This is the inner half of a toy robot's right boot, a shell round a wheel drive. Datum: the floor under the wheel axle, on the boot's middle plane.

- Outer half: meets it on the middle plane, with a 4.6 mm screw post on the knee axis and another 1.5 mm ahead and 55.5 mm up. A third post, without a screw, stands 39 mm ahead and 21 mm up. It has a 0.7 mm lip along the seam, and its own knee sector, roller boss and wire rib; that rib ends 0.36 mm from the plane.
- Knee block: axis 23.3 mm ahead and 99.7 mm up; 28.4 mm across, 19 mm wide, 8.2 mm bore with two 8 x 2 mm rings. A channel in each side, 7 to 11.6 mm from the axis, has end faces 68.4 degrees apart. The knee must turn 20 degrees.
- Gearbox: 9.1 mm to each side, up to 63.8 mm high. Its two lugs, 1 mm to each side of the plane, sit round the second and third posts. Two 0.8 mm motor wires come down to it from the knee and must be held.
- Wheel: 20 mm across, 9.8 to 14.3 mm from the plane.
- Toe roller: 16 mm across and 12 mm wide, on a 2 x 20 mm pin 61 mm ahead.
- Sole plate: 2 to 4.2 mm up, screwed from below. Its screw bosses rise to 7.15 mm, and at the heel to 4.65 mm.
- Load: 20 N at 12 mm up, forward or sideways.
- Room: 35 mm from the plane.
- 100,000 a year.

The load sets the knee: 20 N x 87.7 mm = 1.75 N m. A 48 degree sector on the knee disc runs in the block's channel, which leaves 20.4 degrees of travel. It is 3.1 mm wide and enters about 5 mm. With the outer half sharing, it takes 94 N at 9.35 mm, about 6 MPa.

An 8 mm sleeve grows from this half, spans the whole block and slips over the outer half's post. The block turns on one unbroken surface, and the screw is hidden on the boot's inner side.

Injection-moulded ABS with 2 mm walls and 1.2 mm ribs carries the rest. One rib stops 0.1 mm from the gearbox and keeps it upright when the robot turns. A braced boss holds one end of the roller's pin. Another rib grips the motor wires below the knee, against the outer half's rib. If it ended level with the floor of the seam's rebate, 0.8 mm from the middle plane, it would leave 1.16 mm for a 0.8 mm wire and hold nothing. So it stands 0.44 mm past that floor, to 0.36 mm from the plane, and the gap of 0.72 mm squeezes the wires by 0.08 mm.

Three blocks along the bottom take the sole's screws: two ahead of the axle, and one at the heel behind the gearbox. Their holes run upward, across the mould's opening, so they need side cores.

CAD program (FreeCAD, mm):

```python
"""Right boot inner. X runs back, Y up, and Z from the boot's middle plane toward the other boot. The origin is on the floor, 5 mm ahead of the wheel axle."""

import math
import FreeCAD as App
import Part
from FreeCAD import Vector

HIP_Z = 150
THIGH = 53.5
THIGH_LEAN = 20
KNEE = (-THIGH * math.sin(math.radians(THIGH_LEAN)), HIP_Z - THIGH * math.cos(math.radians(THIGH_LEAN)))
WALL, BOOT_RIB, DRAFT, RIB_DRAFT = 2, 1.2, 2, 0.5  # ribs are 0.5 to 0.6 of a wall thick, so that they leave no sink
LIP, REBATE_INSET = 0.7, 1.05  # stepped seam
PILOT_D = 1.8
CLEAR_D = 2.6
WELL_D = 4.8
POST_FLOOR = 1.4
POST_D, TUBE_D, POST_OUT, WELL_FLOOR = 4.6, 7.2, 1, 1.8  # screw bosses; a post stands out past the parting
PLAY = 0.1  # on the radius of every moulded journal
PIVOT_D = 8
PIVOT_LEAD = (0.5, 0.6)  # across and along: the nose of a pivot opens its friction ring
WIRE_D = 0.8
KNEE_R, KNEE_HALF, CHEEK = 14.2, 9.5, [(13.3, 9.7), (10.5, 15.3), (9.3, 16.3)]
KNEE_NOSE, KNEE_SLOT = [(0, 5.9), (12.2, 1.5, 1), (12.2, -3.5, 4), (7, -7), (0, -5)], (15, 1.9, 28)  # each disc has a nose behind, and a slanted slot: length, width, angle
KNEE_STOP = (7.8, 10.9)
KNEE_STOP_HALF = 24
SHIN = [(-3, -40, 19, 22, 0.72, 0.9), (22, -40, 19, 21.6, 0.72, 0.9), (44, -43, 16, 20, 0.68, 0.88), (59, -45, 13.5, 18.5, 0.68, 0.88), (75, -47, 9.5, 17, 0.7, 0.88), (84, -45.5, 6.5, 16, 0.73, 0.86),
        (90, -40.5, 3.5, 14.7, 0.76, 0.82), (94, -35, -0.5, 12.5, 0.76, 0.78), (96.5, -28, -7, 9, 0.7, 0.7)]
TOE = [(-4, -72.3, -5, 21.8, 0.74, 0.66), (18, -71.7, -6, 21.7, 0.74, 0.66), (27, -69.5, -9, 21, 0.74, 0.64), (34, -64, -14, 19, 0.74, 0.62), (39, -54, -21, 15, 0.74, 0.6), (41.3, -43, -30, 9, 0.7, 0.6)]
BAND = [(-5, -73.7, 20.7, 23.3, 0.78, 0.96), (12, -73.5, 20.5, 23.2, 0.78, 0.96), (26, -73.2, 20.2, 23, 0.78, 0.96)]
BAND_STEPS, BAND_BEVEL = [(30, 14), (7, 14), (2, 20.5), (-40.5, 20.5), (-48, 12.5), (-80, 13)], 21.9  # along the flanks the band's top edge is bevelled from this half width on
ANKLE = (-5.5, 31)
ANKLE_R = 15.8
SOLE_Z = (2, 4.2)
BOOT_SCREW, BOOT_PEG = (3.5, 55.5), (-34, 21)
SOLE_SCREWS, SOLE_SCREW_X, SOLE_BOSS = (-44, -12), 16.4, (7.2, 15.6)
HEEL_SCREW = (16.3, 4.8)
HEEL_BOSS = (4.7, 12.8)
ROLLER_Y, ROLLER_D, ROLLER_WIDTH, ROLLER_PIN = -56, 16, 12, (2, 20)
MODULE = 0.5
STAGES = [(8, 24), (9, 27), (10, 26), (10, 26)]  # pinion and wheel, from the motor on
TRAIN_ANGLES = (155, 145, 155)  # from the axle up to the crown gear
WHEEL_D = 20
WHEEL_X = (9.8, 14.3)
AXLE_Y = 5
CASE_INSIDE = 7.6
CASE_WALL = 1.5
CASE_RIB, LEAD_GRIP = (-15, -3, 26, 26 + BOOT_RIB), 73
SIDEWAYS = App.Placement(Vector(0, 0, 0), App.Rotation(Vector(0, 1, 0), -90))  # sketches in (Z, Y), drawn out toward -X
UPRIGHT = App.Placement(Vector(0, 0, 0), App.Rotation(Vector(1, 0, 0), 90))  # sketches in (X, Z), drawn out toward -Y


def cos(degrees):
    return math.cos(math.radians(degrees))


def sin(degrees):
    return math.sin(math.radians(degrees))


def tan(degrees):
    return math.tan(math.radians(degrees))


def polar(r, angle, about=(0, 0)):
    return about[0] + r * cos(angle), about[1] + r * sin(angle)


SHAFTS = [(AXLE_Y, WHEEL_D / 2)]  # axle, third gear, second gear, crown gear
for (pinion, wheel), angle in zip(STAGES[:0:-1], TRAIN_ANGLES):
    SHAFTS.append(polar(MODULE * (pinion + wheel) / 2, angle, SHAFTS[-1]))
MOTOR_Y = SHAFTS[-1][0]


def box(x0, x1, y0, y1, r=0):
    return [(x, y, r) if r else (x, y) for x, y in ((x0, y0), (x1, y0), (x1, y1), (x0, y1))]


def centred(size, x=0, y=0, r=0):
    return box(x - size[0] / 2, x + size[0] / 2, y - size[1] / 2, y + size[1] / 2, r)


def oval(size, x=0, y=0):
    return centred(size, x, y, min(size) / 2)


def sketch(points, inset=0, z=0):
    """A closed wire through corners (x, y) or (x, y, radius), drawn in by inset."""
    corners = [Vector(p[0], p[1], z) for p in points]
    turn = math.copysign(1, sum(a.cross(b).z for a, b in zip(corners, corners[1:] + corners[:1])))
    runs, edges = [], []
    for point, before, at, after in zip(points, corners[-1:] + corners, corners, corners[1:] + corners[:1]):
        a, b = (at - before).normalize(), (after - at).normalize()
        at = at + Vector(-a.y - b.y, a.x + b.x, 0) * (turn * inset / (1 + a.dot(b)))
        if len(point) == 2:
            runs.append([at])
            continue
        r, half = max(point[2] - inset * turn * math.copysign(1, a.cross(b).z), 0.2), math.acos(a.dot(b)) / 2
        runs.append([at - a * (r * math.tan(half)), at + (b - a).normalize() * (r * (1 / math.cos(half) - 1)), at + b * (r * math.tan(half))])
    for run, following in zip(runs, runs[1:] + runs[:1]):
        if len(run) > 1:
            edges.append(Part.Arc(*run).toShape())
        if (run[-1] - following[0]).Length > 1e-4:
            edges.append(Part.makeLine(run[-1], following[0]))
    return Part.Wire(edges)


def tiers(points, levels):
    """One outline carried through levels of (height, inset)."""
    return Part.makeLoft([sketch(points, inset, z) for z, inset in levels], True, True)


def pad(points, z0, z1, draft=1, inset=0):
    """An extrusion from z0 to z1 that narrows by its draft."""
    if not draft:
        return Part.Face(sketch(points, inset, z0)).extrude(Vector(0, 0, z1 - z0))
    return tiers(points, [(z0, inset), (z1, inset + abs(z1 - z0) * tan(draft))])


def turned(profile, at=(0, 0), along=(0, 0, 1)):
    """A profile of (radius, distance) revolved about an axis."""
    at, along = Vector(*at), Vector(*along)
    start = Vector(1, 0, 0) if along.z else Vector(0, 0, -1)
    points = [at + start * r + along * distance for r, distance in profile]
    return Part.Face(Part.makePolygon(points + points[:1])).revolve(at, along, 360)


def peg(at, d, z0, z1, draft=RIB_DRAFT):
    """A round boss or hole, d across at z0, that widens by its draft toward z1."""
    return turned([(0, z0), (d / 2, z0), (d / 2 + abs(z1 - z0) * tan(draft), z1), (0, z1)], at)


def rib(x0, x1, y0, y1, z0=0):
    """A rib that stands from the wall up to z0."""
    return pad(box(x0, x1, y0, y1), z0, 34, -RIB_DRAFT)


def even(rows, count):
    """Rows at even steps, on curves that pass through the given ones and never overshoot them."""
    steps = [math.hypot(b[0] - a[0], max(abs(v - u) for u, v in zip(a[1:4], b[1:4]))) for a, b in zip(rows, rows[1:])]
    rates = [[(v - u) / h for u, v in zip(a, b)] for a, b, h in zip(rows, rows[1:], steps)]
    slopes = [rates[0], *([2 * p * q / (p + q) if p * q > 0 else 0 for p, q in zip(a, b)] for a, b in zip(rates, rates[1:])), rates[-1]]
    out = []
    for i in range(count):
        s, k = i * sum(steps) / (count - 1), 0
        while k < len(steps) - 1 and s > steps[k]:
            s, k = s - steps[k], k + 1
        t, h = s / steps[k], steps[k]
        out.append([(1 + 2 * t) * (1 - t) ** 2 * a + t * (1 - t) ** 2 * h * p + t * t * (3 - 2 * t) * b + t * t * (t - 1) * h * q
                    for a, b, p, q in zip(rows[k], rows[k + 1], slopes[k], slopes[k + 1])])
    return out


def sections(rows, inset, count):
    """Rows of (y, x0, x1, depth, fullness, fullness), each drawn in by inset square to the surface."""
    fine, low, high = even(rows, 800), rows[0][0], rows[-1][0]
    for y, x0, x1, depth, k0, k1 in even(rows, count):
        if inset:
            y = low + inset + (y - low) * (1 - 2 * inset / (high - low))
            near = [(r, math.sqrt(max(inset**2 - (r[0] - y) ** 2, 0))) for r in fine if abs(r[0] - y) <= inset + 1e-6]
            x0 = max(r[1] + w for r, w in near)
            x1, depth = (min(r[k] - w for r, w in near) for k in (2, 3))
        yield y, x0, x1, depth, k0, k1


def arch(y, x0, x1, depth, k0, k1, base=0, draft=DRAFT, tilt=0):
    """Half a section, from x0 over its crown to x1, closed along its base. A fullness of 0.55 is round, 1 nearly square."""
    half, rise = (x1 - x0) / 2, depth - base
    lean = min(tan(draft) * abs(rise), 0.15 * half)
    poles = [(x0, base), (x0 + lean * k0, base + k0 * rise), (x0 + half - (half - lean * k0) * k0, depth),
             (x1 - half + (half - lean * k1) * k1, depth), (x1 - lean * k1, base + k1 * rise), (x1, base)]
    poles = [Vector(x, y - z * tan(tilt), z) for x, z in poles]
    curve = Part.BSplineCurve()
    curve.buildFromPolesMultsKnots(poles, [4, 2, 4], [0, 1, 2], False, 3)
    return Part.Wire([curve.toShape(), Part.makeLine(poles[-1], poles[0])])


def half_loft(rows, inset, count):
    arches = [arch(*row, floor(inset) - 0.2, tilt=2 * n / (count - 1) - 1)  # the tilt gives the flat ends their draft
              for n, row in enumerate(sections(rows, inset, count))]
    return Part.makeLoft(arches, True, False, False, 8)


def floor(inset):
    """Where a half body is cut off: rooms reach a little past the parting."""
    return -0.2 if inset else 0


def rim(body):
    return [f for f in body.Faces if isinstance(f.Surface, Part.Plane) and abs(f.CenterOfMass.z - floor(1)) < 1e-4]


def shell(body, room, fittings, opening):
    """A half shell with its bosses and ribs, and the rebate of the seam."""
    room = room.fuse(opening).cut(fittings)
    half = body
    for face in rim(boot_body(REBATE_INSET)):
        half = half.cut(face.extrude(Vector(0, 0, LIP + PLAY - floor(1))))
    return half.cut(room)


def sleeve(at, half, top):
    """The sleeve passes the parting and the whole eye, and slips over the other half's post. Its root runs up into the wall, to top."""
    (across, along), end, seat = PIVOT_LEAD, 0.03 - half - PLAY, LIP + PLAY
    outside = lambda z: PIVOT_D / 2 + z * tan(RIB_DRAFT)
    inside = lambda z: POST_D / 2 + 0.05 + (POST_OUT - z) * tan(RIB_DRAFT)
    return turned([(inside(end) + 0.3, end), (outside(end) - across, end), (outside(end + along), end + along), (outside(top), top),
                   (0, top), (0, seat), (inside(seat), seat), (inside(end + 0.3), end + 0.3)], at)


def cored_depth(at, room):
    """How deep a post is cored: until POST_FLOOR of the wall is left, square to the skin."""
    line = Part.makeLine(Vector(at[0], at[1], 0), Vector(at[0], at[1], 40))
    hit = max((v.Point for v in line.common(room).Vertexes), key=lambda p: p.z)
    face = min(room.Faces, key=lambda f: f.distToShape(Part.Vertex(hit))[0])
    normal = face.normalAt(*face.Surface.parameter(hit))
    return hit.z + (WALL - POST_FLOOR - 0.8 * math.hypot(normal.x, normal.y)) / abs(normal.z)


def screw_holes(points):
    """The wells for the screws' heads."""
    head = POST_OUT + WELL_FLOOR
    return [turned([(0, -1), (CLEAR_D / 2, -1), (CLEAR_D / 2, head), (WELL_D / 2, head), (WELL_D / 2 + 34 * tan(RIB_DRAFT), head + 34), (0, head + 34)], at)
            for at in points]


def gussets(at, z0, length, web):
    """Crossed ribs on a boss, whose ends are the shoulder for what sits on it."""
    return [pad(centred(size, *at), z0, 34, -RIB_DRAFT) for size in ((length, web), (web, length))]


def boot_body(inset=0):
    shin = half_loft(SHIN, inset, 18)
    shin = shin.common(pad([(-31.5, -8), (40, -8), (40, 110), (-48.5, 110)], -1, 30, 4, inset))

    if inset:
        steps = pad([(-80, -8), (30, -8), (30, 12.5), (-9, 12.5), (-21, 20.5), *BAND_STEPS[3:5], (-80, 12.5)], -1, 30, 1, inset)  # the room follows the band, but passes below the ankle's groove
    else:
        steps = tiers([(-80, -8), (30, -8), *BAND_STEPS], [(-1, 0), (BAND_BEVEL, 0.4), (BAND_BEVEL + 2.5, 2.6)])
        toe_step = pad([(-1, 5), (12, 5), (12, 12), (7.5, 16.7), (-1, 17)], 58, 79, 0)
        steps = steps.fuse(toe_step.transformed(SIDEWAYS.toMatrix()))

    boot = half_loft(BAND, inset, 4).common(steps)
    if not inset:
        boot = boot.cut(turned([(0, 19), (ANKLE_R + 0.6, 19), (ANKLE_R + 2, 25), (0, 25)], ANKLE))
    boot = boot.fuse(half_loft(TOE, inset, 14))
    boot = boot.fuse(shin)
    if not inset:
        ankle = turned([(0, -1), (ANKLE_R + 0.3, -1), (ANKLE_R, 20.8), (12.6, 24), (10.3, 24.2), (8.8, 22.6), (0, 22.6)], ANKLE)
    else:
        ankle = turned([(0, -1), (ANKLE_R - 1.2 - inset, -1), (ANKLE_R - 1.5 - inset, 22.6 - inset), (0, 22.6 - inset)], ANKLE)
    boot = boot.fuse(ankle)
    (r0, x0), (r1, x1), (r2, x2) = CHEEK
    disc = turned([(0, -1), (r0 + 0.2 - inset, -1), (r0 - inset, x0 - 0.2 * inset), (r1 - 0.8 * inset, x1 - 0.6 * inset), (r2 - 0.4 * inset, x2 - inset), (0, x2 - inset)], KNEE)
    nose = tiers([(KNEE[0] + y, KNEE[1] + z, *r) for y, z, *r in KNEE_NOSE], [(x0 - 1, inset - 0.1), (x1 - 0.6 * inset, inset), (x2 - inset, 0.9 + 0.6 * inset)])
    boot = boot.fuse(disc.fuse(nose).removeSplitter())
    return boot.common(pad(box(-90, 40, 3 - inset / 2, 130), floor(inset), 34, 0))


def boot_openings():
    r, edge = WHEEL_D / 2 + 0.5, WHEEL_X[1]
    knee = turned([(0, -2), (KNEE_R + 0.7, -2), (KNEE_R + 0.2, CHEEK[0][1] + 0.1), (0, CHEEK[0][1] + 0.1)], KNEE)
    sole = pad(box(-80, 27, -4, SOLE_Z[1] + 0.24), -2, 26, RIB_DRAFT)
    tyre = turned([(0, -2), (r + 0.15, -2), (r, edge - 0.4), (r - 0.8, edge + 0.5), (0, edge + 0.5)], SHAFTS[0])  # room for the tyre in the heel's corner
    return knee.fuse(sole).fuse(tyre)


def sole_pilots():
    """The pilot holes of the sole's screws, and the holes that core their blocks beside the wall."""
    start, holes = SOLE_Z[1] - 1, []
    for y, x, low, high in (*((y, SOLE_SCREW_X, *SOLE_BOSS) for y in SOLE_SCREWS), (*HEEL_SCREW, *HEEL_BOSS)):
        holes.append(turned([(0, start), (PILOT_D / 2 + 0.4, start), (PILOT_D / 2 + 0.3, low - 0.1), (PILOT_D / 2, low + 0.3), (PILOT_D / 2 - 0.07, high - 1.2), (0, high - 1.2)], (y, 0, x), (0, 1, 0)))
    for y in SOLE_SCREWS:
        holes.append(turned([(0, start), (1, start), (0.85, SOLE_BOSS[1] - 1.2), (0, SOLE_BOSS[1] - 1.2)], (y, 0, SOLE_SCREW_X + 3), (0, 1, 0)))
    return holes


def heel_boss():
    (y, x), r, (low, high) = HEEL_SCREW, POST_D / 2 - 0.1, HEEL_BOSS
    boss = pad(box(y - r, 22, x - r, x + r), -low, -high - 1, -RIB_DRAFT).transformed(UPRIGHT.toMatrix())
    return boss.common(pad(box(0, 30, 0, high), 0, 12, -RIB_DRAFT))


def boot_half():
    fittings = gussets(KNEE, KNEE_HALF + PLAY, 12, BOOT_RIB)
    fittings += [peg(at, TUBE_D, POST_OUT, 34) for at in (BOOT_SCREW, BOOT_PEG)]
    near, far = KNEE_STOP  # the sector is a channel, open toward the pivot
    side = [(far, KNEE_STOP_HALF), (near, KNEE_STOP_HALF), (near, KNEE_STOP_HALF - 10), (far - 1.3, KNEE_STOP_HALF - 8.5)]
    sector = [(far, 0), *side, (far - 1.3, 0), *((r, -angle) for r, angle in reversed(side))]
    fittings.append(pad([polar(r, 180 + angle, KNEE) for r, angle in sector], 4.5, 20, -RIB_DRAFT))
    fittings.append(rib(ROLLER_Y - BOOT_RIB / 2, ROLLER_Y + BOOT_RIB / 2, ROLLER_D / 2 + 1.5, 21, ROLLER_WIDTH / 2 + 1))  # braces the roller's boss
    fittings.append(rib(*CASE_RIB, CASE_INSIDE + CASE_WALL + 0.1))  # holds the gearbox upright when the robot turns
    fittings.append(peg((ROLLER_Y, ROLLER_D / 2), 4.4, ROLLER_WIDTH / 2 + 0.2, 34))
    for y in SOLE_SCREWS:
        fittings.append(rib(y - 2.1, y + 2.1, *SOLE_BOSS, SOLE_SCREW_X - 2.2))
    fittings.append(heel_boss())

    room = boot_body(WALL)
    half = shell(boot_body(), room, fittings[0].multiFuse(fittings[1:]), boot_openings())
    half = half.fuse(sleeve(KNEE, KNEE_HALF, CHEEK[2][1] - WALL / 2))
    lead_rib = MOTOR_Y - 5, MOTOR_Y + 5, LEAD_GRIP - BOOT_RIB / 2, LEAD_GRIP + BOOT_RIB / 2
    half = half.fuse(pad(box(*lead_rib), 0.45 * WIRE_D, 16.2, -RIB_DRAFT))  # grips the motor's leads, and ends within the wall

    holes = screw_holes([KNEE, BOOT_SCREW])
    holes.append(peg(BOOT_PEG, 4.8, -2, cored_depth(BOOT_PEG, room), -RIB_DRAFT))
    roller = (ROLLER_Y, ROLLER_D / 2)
    holes.append(peg(roller, ROLLER_PIN[0] - 0.6, ROLLER_PIN[1] / 2, cored_depth(roller, room), -RIB_DRAFT))
    holes.append(peg(roller, ROLLER_PIN[0] + 0.06, 0, ROLLER_PIN[1] / 2 + 0.2, 0))
    holes += sole_pilots()
    slot = pad(oval(KNEE_SLOT[:2]), CHEEK[2][1] - 0.6, 20, -3)
    holes.append(slot.transformed(App.Placement(Vector(*KNEE, 0), App.Rotation(Vector(0, 0, 1), KNEE_SLOT[2])).toMatrix()))
    for hole in holes:
        half = half.cut(hole)
    return half


result = boot_half()
Part.show(result)
```
